This is the housing of a three-jaw air gripper, 300 a year. Heights run from the mounting plane; jaws point to 60, 180 and 300°. A 4 mm cover closes it below. Bolts, M6 from below or M5 from above, sit at 0, 120 and 240° on a 56 mm circle. It holds 8 bar round a 43.9 mm piston, whose hub top stops at height 19.16. A 12.95 mm stem rises to a three-armed wedge, arms 14.12 wide, lowest point 24.4, which needs side guidance. Jaws 14 wide, undersides at 27.3, slide on steel strips 6.57 high, centred at 35.2, backs 9.5 from the jaw's middle, inner ends 12.5 from the axis. One jaw sees 20.9 N·m. Sensor clamps under the jaws seat 27.5 from the axis, with M3 screws entering 3.4 mm, 6.5 either side. They hold upright M8 sensors, 32.3 from the axis, each under a lug 2.6 wide that hangs from the jaw down to 26.8. Stay within 100 mm diameter.

Bolts, bore and jaws all crowd one small round block, so I want strong walls and threads: 7075-T6, turned from bar, then milled from both ends and each side. Hard anodising gives the piston's seal and the wedge a hard face to slide on.

The bore is 44 mm. That leaves 2.8 mm to the M6 clearance holes and 1.1 mm to the ends of the clamp screws' holes. Its roof at 19.16 is the piston's upper stop. The web above it, up to 24, holds the stem's seal groove.

The stem bore is 13.1 mm, clear of the stem. The wedge is guided by its arms instead, in jaw slots 14.2 wide that continue down to height 24. Strip grooves 6.6 high open at the rim and end in a 5 mm radius, which stops the strips. The M6 threads run 12 mm, from 16.5 to 28.5, with scallops above them for M5 heads. Their core must be drilled 5.1 mm: M6 allows as little as 4.92, and an M5 screw can measure 4.98.

The part in build123d (millimetres):

```python
"""Body."""

import math
from build123d import *

JAW_ANGLES = (60, 180, 300)
FLANK_ANGLES = (0, 120, 240)
FRONT, BACK = 240, 120  # the flank with switch slot and purge port; the flank with the air ports
JAW_STROKE = 6
RAMP = 37  # slope of the hooks to the axis
SLOPE = math.tan(math.radians(RAMP))
PISTON_STROKE = JAW_STROKE / SLOPE
CYLINDER_D, HEAD_D = 64, 76
BASE_T, HEAD_Z, LEDGE_Z, TOP_Z = 4, 20.5, 28.5, 42.5
LOWER_FLAT, FLANK, LOBE_R = 32, 28, 4
EDGE = 0.3  # broken edges
BLEND_R = 0.5  # at the foot of flanks and scallops, and at the scallops' mouths
BOLT_R, BOLT_D, SCALLOP_D = 28, 6, 10  # M6 from below or M5 from above, on a 56 mm circle
BOLT_CLEAR_D = 6.4
BOLT_THREAD_Z = 16.5
DOWEL_R, DOWEL_D, DOWEL_DEPTH, DOWEL_ANGLES = 28, 4, 6, (20, 260)  # H7 for ISO 8734 4 m6 dowels
STAR_R, STAR_D = 17.5, 7  # holes for the pins of a pressure star
STAR_DEPTH = 15
STAR_LOCK_Z, STAR_LOCK_D = 32.2, 2.5
SWITCH_Y, SWITCH_W, SWITCH_FLOOR, SWITCH_Z = -11.2, 6, 25.8, 27.7  # slot for a magnetic switch, in the front flank
KEYHOLE_X, KEYHOLE_D, KEYHOLE_Z = 24.4, 4.2, 29.5  # 4 mm C-slot: a round switch slides in from the base, a 2.9 mm one drops in through the 3.1 mm mouth
PURGE_Y, PURGE_Z, PORT_D = 6.4, 24, 5
PURGE_DEPTH, PURGE_D, PURGE_END = 8, 3, 10
BORE_D = 44
MOUTH_D, MOUTH_DEPTH, MOUTH_EDGE = 45, 1.3, 0.2  # wider than the piston's seal, which passes the air channel untouched; centres the base cover
BORE_LEAD = 1.5  # 18 degree cone from the mouth to the bore
STEM_BORE_D = 13.1  # clear of the stem: the wedge's arms and the piston's rim take its side load
HUB_Z = 3.5
HUB_T = 7.7
ROOF_Z = HUB_Z + HUB_T + PISTON_STROKE
STEM_GROOVE_D, STEM_GROOVE_W, STEM_GROOVE_Z = 15.4, 2, 21.5
OPEN_PORT, CLOSE_PORT = BACK - 20, BACK + 20  # M5 ports
PORT_Z, PORT_FACE, PORT_FACE_D, PORT_DEPTH = 12.5, 31, 12, 7.3  # tapped 6 deep under a sealing face, for M5 push-in fittings
AIR_R, AIR_D = 25.8, 2.5  # upright drillings, which go on through the base as direct ports
CHANNEL_DEPTH = MOUTH_DEPTH  # from the opening drilling into the bore's mouth, under the piston
LINK_R, LINK_D, LINK_W = 20, 13, 1.5  # from the closing drilling to the top of the piston
BASE_SCREW_R = 27
BASE_HOLE_DEPTH = 8.5
BASE_SCREW_ANGLES = [a + side * 20 for a in JAW_ANGLES for side in (-1, 1)]
JAW_W = 14
JAW_PLAY = 0.1  # to the aluminium all round; the strips alone guide the jaw
GUIDE_W, FLOOR_Z = JAW_W + 2 * JAW_PLAY, 27.2
VENT_W, VENT_DEPTH = 3, 1  # channel in the guide's floor for the lug under the jaw and the purge air
STRIP_Z = 35.2
STRIP_H = 6.6
STRIP_BACK = 9.5
STRIP_START, STRIP_END_R = 12.5, 5  # the strip's round inner end stops in the round end of its groove
STRIP_SCREWS = ((21.5, 14.5, 8), (31.5, 10.5, 5))  # along the jaw, seat from the jaw's middle, length
STRIP_CLEAR_D = 2.7
STRIP_HEAD_D = 5
POCKET_Z, POCKET_END, POCKET_R = 24, 19, 6.5  # the jaw slots go on down as the wedge's guide
COVER_SCREW_R = 11
COVER_HOLE_DEPTH = 10.5
M3 = 3
SENSOR_X = 32.3
SENSOR_CLEAR_D = 8.2
SENSOR_WAY_D = 12
SENSOR_STOP_Z, SENSOR_WINDOW_D = 26.3, 6.8  # the sensor stops on this shoulder, 0.5 under the lug; the window leaves out the jaw's steel beside the lug
CLAMP_FLAT = 30
CLAMP_BACK = 27.5
CLAMP_Z = 14.8
CLAMP_SCREW_Y = 6.5
CLAMP_HOLE_DEPTH = 4.9
SEAT_W, SEAT_Z, SEAT_R = 24, 9.8, 3  # the clamp's seat in the cylinder
UP = (Align.CENTER, Align.CENTER, Align.MIN)
DOWN = (Align.CENTER, Align.CENTER, Align.MAX)
OUTWARD = (Align.MIN, Align.CENTER)


def polar(radius, angle):
    return radius * math.cos(math.radians(angle)), radius * math.sin(math.radians(angle))


def ring_of(radius, angles, z=0):
    return [(*polar(radius, a), z) for a in angles]


def turned(angles):
    return [Rot(0, 0, a) for a in angles]


def facing(angle, x, y=0, z=0):
    """A place whose Z points outward at that angle; its X runs round the axis, its Y up."""
    return Rot(0, 0, angle) * Plane.YZ.offset(x).location * Pos(y, z)


def beside(angle, side, x, y):
    """A place at the strips' height whose Z points away from the jaw, to its left (1) or right (-1)."""
    return Rot(0, 0, angle) * Pos(x, side * y, STRIP_Z) * Rot(-90 * side, 0, 0)


def drill_tool(d, depth, core=None):
    """A blind hole from z = 0 down, ending in the 118 degree point of its drill."""
    core = core or d
    with BuildPart() as tool:
        with BuildSketch(Plane.XZ):
            foot = [(core / 2, -depth)] if core < d else []
            Polygon((0, 0), (0, -depth - 0.3 * core), *foot, (d / 2, -depth), (d / 2, 0), align=None)
        revolve(axis=Axis.Z)
    return tool.part


def base_notches():
    """Flats and cable ways under the sensor clamps, shared by body and base cover."""
    with BuildSketch() as notches:
        with Locations(*turned(JAW_ANGLES)):
            with Locations((CLAMP_FLAT, 0)):
                Rectangle(10, 30, align=OUTWARD)
            with Locations((SENSOR_X, 0)):
                Circle(SENSOR_WAY_D / 2)
    return notches.sketch


notches = base_notches()
star_hole, keyhole = drill_tool(STAR_D, STAR_DEPTH), drill_tool(KEYHOLE_D, KEYHOLE_Z - BASE_T)
cover_hole, base_hole = drill_tool(M3, COVER_HOLE_DEPTH, 2.5), drill_tool(M3, BASE_HOLE_DEPTH, 2.5)
dowel_hole, bolt_clear = drill_tool(DOWEL_D, DOWEL_DEPTH + 0.5, 3.8), drill_tool(BOLT_CLEAR_D, BOLT_THREAD_Z - BASE_T)
purge_thread, purge_way = drill_tool(PORT_D, PURGE_DEPTH, 4.2), drill_tool(PURGE_D, LOWER_FLAT - PURGE_END)
open_way, close_way = drill_tool(AIR_D, PORT_Z - BASE_T), drill_tool(AIR_D, ROOF_Z - BASE_T)
from_below = Rot(180, 0, 0)
with BuildPart() as body:
    # the head's flange, and the three lobes with a scallop for each bolt, blended into it
    with BuildSketch(Plane.XY.offset(HEAD_Z)):
        Circle(HEAD_D / 2 + 2 * BLEND_R)
    extrude(amount=LEDGE_Z - HEAD_Z)
    with BuildSketch(Plane.XY.offset(LEDGE_Z)) as lobes:
        Circle(HEAD_D / 2)
        RegularPolygon(FLANK, 3, major_radius=False, rotation=60, mode=Mode.INTERSECT)
        fillet([v for v in lobes.vertices() if abs(v.Y) > 1], LOBE_R)
        with Locations(*ring_of(BOLT_R, FLANK_ANGLES)):
            Circle(SCALLOP_D / 2, mode=Mode.SUBTRACT)
        fillet([v for v in lobes.vertices() if math.isclose(math.hypot(v.X, v.Y), math.hypot(FLANK, SCALLOP_D / 2))], BLEND_R)
    extrude(amount=TOP_Z - LEDGE_Z)
    fillet(body.faces().filter_by(Plane.XY).sort_by(Axis.Z)[1].inner_wires()[0].edges(), BLEND_R)
    with BuildSketch(Plane.XY.offset(HEAD_Z)) as flange:
        Circle(HEAD_D / 2)
        RegularPolygon(LOWER_FLAT, 3, major_radius=False, rotation=60, mode=Mode.INTERSECT)
        fillet([v for v in flange.vertices() if abs(v.Y) > 1], LOBE_R)
    extrude(amount=TOP_Z, mode=Mode.INTERSECT)
    with BuildSketch(*[Plane(place * Plane.XZ.location) for place in turned(FLANK_ANGLES)]):
        with Locations((LOWER_FLAT, LEDGE_Z)):
            RegularPolygon(EDGE, 4)
    extrude(amount=HEAD_D / 2, both=True, mode=Mode.SUBTRACT)

    # cylinder; bore with its mouth and lead-in, stem bore and seal groove
    with BuildSketch(Plane.XY.offset(BASE_T)):
        Circle(CYLINDER_D / 2)
    extrude(amount=HEAD_Z - BASE_T)
    groove, mouth, stem = (STEM_GROOVE_Z - STEM_GROOVE_W / 2, STEM_GROOVE_Z + STEM_GROOVE_W / 2), MOUTH_D / 2, STEM_BORE_D / 2
    with BuildSketch(Plane.XZ):
        Polygon((0, BASE_T), (mouth + MOUTH_EDGE, BASE_T), (mouth, BASE_T + MOUTH_EDGE), (mouth, BASE_T + MOUTH_DEPTH), (BORE_D / 2, BASE_T + MOUTH_DEPTH + BORE_LEAD),
                (BORE_D / 2, ROOF_Z), (stem, ROOF_Z), (stem, groove[0]), (STEM_GROOVE_D / 2, groove[0]), (STEM_GROOVE_D / 2, groove[1]),
                (stem, groove[1]), (stem, POCKET_Z - EDGE), (stem + EDGE, POCKET_Z), (0, POCKET_Z), align=None)
    revolve(axis=Axis.Z, mode=Mode.SUBTRACT)

    # jaw slots, the wedge's guide, strip grooves and channels
    with BuildSketch(Plane.XY.offset(FLOOR_Z)):
        with Locations(*turned(JAW_ANGLES)):
            Rectangle(HEAD_D, GUIDE_W, align=OUTWARD)
    extrude(amount=TOP_Z, mode=Mode.SUBTRACT)
    chamfer(body.edges().group_by(Axis.Z)[-1], EDGE)
    with BuildSketch(Plane.XY.offset(POCKET_Z)) as pocket:
        with Locations(*turned(JAW_ANGLES)):
            Rectangle(POCKET_END, GUIDE_W, align=OUTWARD)
        fillet([v for v in pocket.vertices() if math.hypot(v.X, v.Y) > POCKET_END], POCKET_R)
    extrude(amount=FLOOR_Z - POCKET_Z, mode=Mode.SUBTRACT)
    with BuildSketch(Plane.XY.offset(STRIP_Z)):
        with Locations(*turned(JAW_ANGLES)), Locations((STRIP_START, 0)):
            RectangleRounded(HEAD_D, 2 * STRIP_BACK, STRIP_END_R, align=OUTWARD)
    extrude(amount=STRIP_H / 2, both=True, mode=Mode.SUBTRACT)
    with BuildSketch(Plane.XY.offset(FLOOR_Z)):
        with Locations(*turned(JAW_ANGLES)):
            Rectangle(HEAD_D, VENT_W, align=OUTWARD)
    extrude(amount=-VENT_DEPTH, mode=Mode.SUBTRACT)

    # strip screws, square to each jaw
    for x, seat, _ in STRIP_SCREWS:
        with Locations(*[beside(a, side, x, seat) for a in JAW_ANGLES for side in (-1, 1)]):
            Cylinder(STRIP_HEAD_D / 2, 12, align=UP, mode=Mode.SUBTRACT)
            Cylinder(STRIP_CLEAR_D / 2, seat - GUIDE_W / 2, align=DOWN, mode=Mode.SUBTRACT)

    # holes from the top: cover screws, pressure star, mounting bolts
    with Locations(*ring_of(COVER_SCREW_R, FLANK_ANGLES, TOP_Z)):
        add(cover_hole, mode=Mode.SUBTRACT)
    with Locations(*ring_of(STAR_R, FLANK_ANGLES, TOP_Z)):
        add(star_hole, mode=Mode.SUBTRACT)
        Cone(STAR_D / 2, STAR_D / 2 + EDGE, EDGE, align=DOWN, mode=Mode.SUBTRACT)
    with Locations(*[facing(a, STAR_R, 0, STAR_LOCK_Z) for a in FLANK_ANGLES]):
        Cylinder(STAR_LOCK_D / 2, BOLT_R - STAR_R, align=UP, mode=Mode.SUBTRACT)
    with Locations(*ring_of(BOLT_R, FLANK_ANGLES, LEDGE_Z)):
        Cylinder(BOLT_D / 2, LEDGE_Z, align=DOWN, mode=Mode.SUBTRACT)
        Cone(BOLT_D / 2, BOLT_D / 2 + EDGE, EDGE, align=DOWN, mode=Mode.SUBTRACT)

    # holes from below: mounting bolts, base screws, dowels
    for tool, radius, angles in ((bolt_clear, BOLT_R, FLANK_ANGLES), (base_hole, BASE_SCREW_R, BASE_SCREW_ANGLES), (dowel_hole, DOWEL_R, DOWEL_ANGLES),
                                 (open_way, AIR_R, [OPEN_PORT]), (close_way, AIR_R, [CLOSE_PORT])):
        with Locations(*[Pos(at) * from_below for at in ring_of(radius, angles, BASE_T)]):
            add(tool, mode=Mode.SUBTRACT)

    # air: side ports, the ways into both chambers, purge port
    with Locations(*[facing(a, PORT_FACE, 0, PORT_Z) for a in (OPEN_PORT, CLOSE_PORT)]):
        Cylinder(PORT_FACE_D / 2, 3, align=UP, mode=Mode.SUBTRACT)
        Cylinder(PORT_D / 2, PORT_DEPTH, align=DOWN, mode=Mode.SUBTRACT)
    with Locations(Rot(0, 0, OPEN_PORT) * Pos(0, 0, BASE_T)):
        Box(AIR_R, AIR_D, CHANNEL_DEPTH, align=(Align.MIN, Align.CENTER, Align.MIN), mode=Mode.SUBTRACT)
    with Locations(*ring_of(LINK_R, [CLOSE_PORT], ROOF_Z)):
        Cylinder(LINK_D / 2, LINK_W, align=DOWN, mode=Mode.SUBTRACT)
    with Locations(facing(FRONT, LOWER_FLAT, PURGE_Y, PURGE_Z)):
        add(purge_thread, mode=Mode.SUBTRACT)
        add(purge_way, mode=Mode.SUBTRACT)

    # seats for the sensor clamps, and the sensors' way up to their stop and window
    extrude(notches.moved(Pos(0, 0, BASE_T)), amount=SEAT_Z + SEAT_R - BASE_T, mode=Mode.SUBTRACT)
    with BuildSketch(*[Plane(facing(a, CLAMP_BACK, 0, (SEAT_Z + HEAD_Z) / 2)) for a in JAW_ANGLES]):
        RectangleRounded(SEAT_W, HEAD_Z - SEAT_Z, SEAT_R)
    extrude(amount=6, mode=Mode.SUBTRACT)
    with Locations(*[facing(a, CLAMP_BACK, side * CLAMP_SCREW_Y, CLAMP_Z) for a in JAW_ANGLES for side in (-1, 1)]):
        Cylinder(M3 / 2, CLAMP_HOLE_DEPTH, align=DOWN, mode=Mode.SUBTRACT)
    with Locations(*ring_of(SENSOR_X, JAW_ANGLES, HEAD_Z)):
        Cylinder(SENSOR_CLEAR_D / 2, SENSOR_STOP_Z - HEAD_Z, align=UP, mode=Mode.SUBTRACT)
        Cylinder(SENSOR_WINDOW_D / 2, FLOOR_Z - HEAD_Z, align=UP, mode=Mode.SUBTRACT)

    # slot for the magnetic switch
    with BuildSketch(Plane(facing(FRONT, SWITCH_FLOOR, SWITCH_Y))):
        SlotCenterToCenter(2 * SWITCH_Z, SWITCH_W, rotation=90)
    extrude(amount=10, mode=Mode.SUBTRACT)
    with Locations(Rot(0, 0, FRONT) * Pos(KEYHOLE_X, SWITCH_Y, BASE_T) * from_below):
        add(keyhole, mode=Mode.SUBTRACT)

result = body.part
```
